Please design the front half of a show figure's forearm cover. One design fits both arms: 120 a year. The datum is the elbow centre, with z up the forearm and the front at −y.

- The upper arm ends in a ball of 36 mm radius. The elbow folds it into the forearm's front, up to 119° at the hard stop.
- The arm link is 16 mm thick about y = 0, with a 3.4 mm hole along y at z = −61.
- The rear half meets this one at y = 0. Its 2.9 mm screws come at that hole and at x = ±18, z = −185.
- A bearing housing 40 mm in diameter runs from z = −112 to −132.
- The wrist is at z = −228. The hand, 43 mm wide there, reaches 10 mm up inside. Its screw, with a 5.5 mm head, goes in from the front at z = −206.
- An armour cuff outside has an inner radius of 36.8 mm at z = −55, narrowing to 25.3 mm at −228.

Loads are the cuff's lacing and visitors' hands.

The elbow decides the upper end. A ball of 36.6 mm radius is cut out for the joint, and a 74 mm round channel is cut through the front at 122°. The folded upper arm then still has 3° to spare at its hard stop.

Below that, the outside follows the cuff 0.8 mm inside it, from 36 mm radius down to 24.5 mm at the wrist. The wall is 2.2 mm.

Sintered PA12 forms the shell, three 9 mm screw posts, a web and an inner rib together. It is smoothed and painted after printing. The upper post stops at the link's face, 8 mm from the seam; the two lower ones meet the rear half. The pilots are 2.3 mm.

The channel for the upper arm cuts the upper post's outer end away. Alone, the post would hang from the shell by a neck about 1 mm thick and 6 mm wide, which a visitor's tug can crack. A web 8 mm wide therefore joins post and shell below the channel: from y = −17 out to the shell, and from the post down to z = −75. It meets the shell over a height of 10 mm, and clears the link's 25 mm foot by 4.5 mm and the 32 mm wrist servo by 1 mm.

One screw through the link would let the cover turn about it. The 3 mm rib at z = −122 therefore fits round the housing with 0.3 mm of play. A 6.5 mm hole gives access to the hand's screw.

CAD program (build123d, mm):

```python
"""Forearm cover front."""

from collections import namedtuple
from build123d import *

CLEAR = {2: 2.4, 2.5: 2.9, 3: 3.4, 4: 4.5, 5: 5.5, 6: 6.6, 8: 9}  # ISO 273 medium
PILOT, BITE, PILOT_DEPTH = 2.3, 10, 11.5  # thread-forming screws of 2.9: their hole, and how far they and it go into the nylon
FOREARM = 228
FORE_TWIST = 112
LIMITS = {"shoulder pitch": (-20, 110), "shoulder roll": (5, 60), "upper arm twist": (-45, 45), "elbow": (0, 115), "forearm twist": (-70, 70),
          "neck yaw": (-45, 45), "neck pitch": (-20, 20), "eye tilt": (-15, 15), "eye pan": (-25, 25), "lids": (-9, 36), "jaw": (0, 12)}
OVERRUN = 4  # from a software limit to its hard stop, in neck, shoulders and elbows; wrists and face have the software limit only
Servo = namedtuple("Servo", "d length flange_d screw screws circle output_d output_screws output_circle rear bore seat width spacer socket_up keys")
KEYS_12V = (-3, 3)
MEDIUM = Servo(40, 42, 48, 4, 4, 40, 23, 4, 13, 21, 20, 32, 7, 4, 7, KEYS_12V)  # bearings 6804
SMALL = Servo(32, 36, 40, 3, 4, 33, 19, 2, 10.5, 17, 17, 26, 5, 6, 10.5, KEYS_12V)  # bearings 6803
Link = namedtuple("Link", "servo thick ring ear screw reach foot_t foot_w foot_h pitch cover index")
FORE_LINK = Link(MEDIUM, 10, 24, 31, 3, FORE_TWIST - SMALL.length, 7, 25, 25, SMALL.rear, 61, 180 + sum(LIMITS["elbow"]) / 2)
STEM = 16
PALM_PIN = 22
COVER = 2.2
ELBOW_BALL = 36
FORE = ((-11, 36), (-55, 36), (-FOREARM, 24.5))
COVER_PLAY, FORE_RIB_Z, FORE_RIB_T = 0.3, -122, 3  # the cover seats by a rib round the wrist housing: its play, its upper face and its thickness
WEB_W, WEB_Y, WEB_Z = 8, -17, -75  # a web joins the upper post to the shell below the crook: its width, its inner edge and its lower face
CROOK_SPARE = 3  # degrees that the forearm cover stays clear of the upper arm's at the hard stop
FORE_SCREWS = ((0, -FORE_LINK.cover, STEM / 2, 32), (-18, -185, 0, 13), (18, -185, 0, 13))
CUT = Mode.SUBTRACT


def boss(d, low, high, places=((0, 0),), mode=Mode.ADD):
    """Cylinders along z of each place."""
    with Locations(*places), Locations((0, 0, (low + high) / 2)):
        Cylinder(d / 2, high - low, mode=mode)


def bore(d, low, high, places=((0, 0),)):
    boss(d, low, high, places, CUT)


def frame(origin, z, x=None):
    return Plane(origin, x_dir=x, z_dir=z).location


def along_y(points, y=0, way=1):
    return [frame((x, y, z), (0, way, 0)) for x, z in points]


def limb(rows, wall, ball=0):
    """A round limb through (z, radius), or the room inside it; ball is 1 or -1 for a ball at its upper or lower end."""
    points = [(r - wall, z) for z, r in rows]
    (top_r, top), (low_r, low) = points[0], points[-1]
    with BuildPart() as solid:
        with BuildSketch(Plane.XZ.rotated((0, 0, 30))):
            with BuildLine():
                if ball:
                    Spline(*points, tangents=((0, -1), (0, -1)))
                else:
                    FilletPolyline(*points, radius=500)
                if ball > 0:
                    RadiusArc((0, top + top_r), points[0], top_r)
                    Polyline(points[-1], (0, low), (0, top + top_r))
                elif ball < 0:
                    RadiusArc(points[-1], (0, low - low_r), low_r)
                    Polyline((0, low - low_r), (0, top), points[0])
                else:
                    Polyline(points[-1], (0, low), (0, top), points[0])
            make_face()
        revolve(axis=Axis.Z)
    return solid.part


def cover_half(rows, ball, screws, back):
    way = 1 if back else -1
    with BuildPart() as room:
        add(limb(rows, COVER, ball))
        if rows is FORE:
            rib = (FORE_RIB_Z - FORE_RIB_T, FORE_RIB_Z)
            bore(2 * ELBOW_BALL, *rib)
            boss(SMALL.flange_d + 2 * COVER_PLAY, *rib)
            with Locations((0, WEB_Y, WEB_Z)):  # the web, from the post's axis down and out to the shell
                Box(WEB_W, 60, -FORE_LINK.cover - WEB_Z, align=(Align.CENTER, Align.MAX, Align.MIN), mode=CUT)
        for x, z, gap, _ in screws:
            bore(9, gap, 60, along_y([(x, z)], way=way))
    with BuildPart() as cover:
        add(limb(rows, 0, ball))
        add(room.part, mode=CUT)
        split(bisect_by=Plane.XZ, keep=Keep.BOTTOM if back else Keep.TOP)
        for x, z, gap, length in screws:
            bore(CLEAR[3] if back else PILOT, 0, gap + PILOT_DEPTH, along_y([(x, z)], way=way))
            if back:
                bore(6.2, length - BITE - gap, 60, along_y([(x, z)]))
    return cover.part


back = False

with BuildPart() as cover:
    add(cover_half(FORE, 0, FORE_SCREWS, back))
    Sphere(ELBOW_BALL + 0.6, rotation=(0, 0, 30), mode=CUT)
    if not back:  # the crook, into which the upper arm folds
        bore(2 * ELBOW_BALL + 2, 0, 100, [Rot(X=LIMITS["elbow"][1] + OVERRUN + CROOK_SPARE)])
        bore(6.5, 0, 40, along_y([(0, PALM_PIN - FOREARM)], way=-1))  # for the hand's screw, under the lace

result = cover.part
```
